Design the lower cover of a hollow polypropylene tail boom for a toy helicopter, 300,000 a year, light and permanently fixed, since the closed box must carry 158 N mm near its root when the toy is caught by the tail. With x measured aft from the mast and z from the floor, the boom's outside runs from x 12.8 (6.6 mm wide, underside at z 30.5) to x 90 (4.4 mm wide, underside at z 31.3), then draws in by 0.5 mm all round to its end at x 90.5, and the seam lies at z 31.85 up to x 32.8, then climbs to z 34 at x 35.2 and stays there. The upper part has 1.2 mm pegs at x 23, 39, 60 and 80, which hang from 2 mm roots at z 34 and end between z 31.6 and 32.3; the root is gripped in the cabin up to x 18.4.

Welding needs matching plastic, so the cover is polypropylene like the part it closes. It is injection moulded as a shallow trough that opens upward and leaves the mould along one line.

The outside simply carries on the boom's tapering form, and the wall is 0.75 mm. Four round sockets, 2.7 mm outside but for the last, stand on the floor and rise to z 33.8. Their 1.12 mm bores are 0.08 mm tight on the pegs. That holds the cover in place before welding and gives the ultrasound plastic to melt. The pegs stop 0.3 mm above the floor, so their tips can't hold the seam open. The sockets end 0.2 mm below the pegs' roots for the same reason: at z 34 they would meet the roots with no clearance, and one that is slightly too tall would keep the seam from closing.

The socket at x 80 is only 2.2 mm outside. At 2.7 mm it would stand 0.24 mm from each side wall, which is too thin for mould steel about 2 mm deep. The slimmer one leaves 0.49 mm of steel and a socket wall of 0.54 mm.

The seam's step at x 32.8 to 35.2 leaves the root almost wholly to the upper part. There the cover is only about 1.3 mm deep. The tip is closed and the root end is open.

CAD program (build123d, mm):

```python
"""Boom cover."""

import functools
import math
from build123d import *

draft = 1.0
gap = 0.05  # the hollow starts this far ahead of the root end, so that it cuts it open
rib_tight = 0.08  # interference, on the diameter, of a peg that is then welded
clear = 0.2  # a socket's foot sinks this far into the floor, so that the two join
axis_z = 27
boom_wall = 0.75
boom_rows = [(12.8, 3.3, 30.5, 40.4, 1.3), (90, 2.2, 31.3, 35.8, 0.8)]  # x, half width, bottom, top, chamfer
boom_seam_z, boom_seam, boom_end = 34, [(32.8, 31.85), (35.2, 34)], 0.5
boom_pegs = (23, 39, 60, 80)
boom_peg_d = 1.2
socket_d = (2.7, 2.7, 2.7, 2.2)  # the last is slimmer, to leave enough mould steel between it and the side walls
socket_spare = 0.2  # a socket ends this far below its peg's root, so that it can't hold the seam open
boom_side_draft = 1.5
tail_x = 85.7


def lean(length, angle=draft):
    return length * math.tan(math.radians(angle))


def boom_row(x):
    root, tip = boom_rows
    return [a + (b - a) * (x - root[0]) / (tip[0] - root[0]) for a, b in zip(root, tip)]


LEFT = (0, -1, 0)
FAR = 30  # a cut that goes right through


def level(z):
    return Plane.XY.offset(z)


def flank(y):
    """The plane at y, drawn in x and z."""
    return Plane.XZ.offset(-y)


def station(x):
    """The plane at x, drawn in y and z."""
    return Plane.YZ.offset(x)


def to_left(points):
    return [(-y, z) for y, z in points]


def both_sides(points):
    return [*points, *to_left([p for p in points if p[0]])[::-1]]


def polygon(plane, points, inset=0):
    """A closed outline; a third number rounds that corner."""
    corners = [p[:2] for p in points]
    clockwise = sum(a[0] * b[1] - b[0] * a[1] for a, b in zip(corners, corners[1:] + corners[:1])) < 0
    with BuildSketch(plane) as sketch:
        Polygon(*corners[::-1 if clockwise else 1], align=None)
        for u, v, radius in (p for p in points if len(p) == 3):
            fillet(sketch.vertices().sort_by_distance((u, v, 0))[0], radius)
        if inset:
            offset(amount=-inset, kind=Kind.INTERSECTION)
    return sketch.sketch


def circles(plane, centres, d):
    with BuildSketch(plane) as sketch:
        with Locations(*centres):
            Circle(d / 2)
    return sketch.sketch


def boom_section(row, inset, x, floor=True):
    _, y, low, top, corner = row
    y, low, top, corner = y - inset, low + inset, top - inset, corner - (2 - math.sqrt(2)) * inset
    shoulder = y - lean(top - corner - boom_seam_z, boom_side_draft)
    bottom = [(y - corner, low), (y, low + corner)] if floor else [(y, axis_z)]
    return polygon(station(x), both_sides([*bottom, (y, boom_seam_z), (shoulder, top - corner), (shoulder - corner, top)]))


def boom_form():
    root, tip = boom_rows
    with BuildPart() as part:
        loft([boom_section(root, 0, root[0]), boom_section(tip, 0, tip[0]), boom_section(tip, boom_end, tip[0] + boom_end)], ruled=True)
    return part.part


def boom_room(floor):
    root, tip = boom_rows
    with BuildPart() as part:
        loft([boom_section(root, boom_wall, root[0] - gap, floor), boom_section(tip, boom_wall, tip[0] - boom_wall + boom_end, floor)], ruled=True)
    return part.part


def under_seam():
    (x0, z0), (x1, z1) = boom_seam
    return polygon(flank(0), [(0, z0), (x0, z0), (x1, z1), (2 * tail_x, z1), (2 * tail_x, 0), (0, 0)])


def boom_floor(x):
    return boom_row(x)[2] + boom_wall


@functools.cache
def make_boom_cover():
    with BuildPart() as part:
        add(boom_form())
        add(boom_room(floor=True), mode=Mode.SUBTRACT)
        extrude(under_seam(), FAR, dir=LEFT, both=True, mode=Mode.INTERSECT)
        for x, d in zip(boom_pegs, socket_d):
            foot = boom_floor(x) - clear
            extrude(circles(level(foot), [(x, 0)], d), boom_seam_z - socket_spare - foot)
            extrude(circles(level(boom_floor(x)), [(x, 0)], boom_peg_d - rib_tight), FAR, mode=Mode.SUBTRACT)
    return part.part


result = make_boom_cover()
```
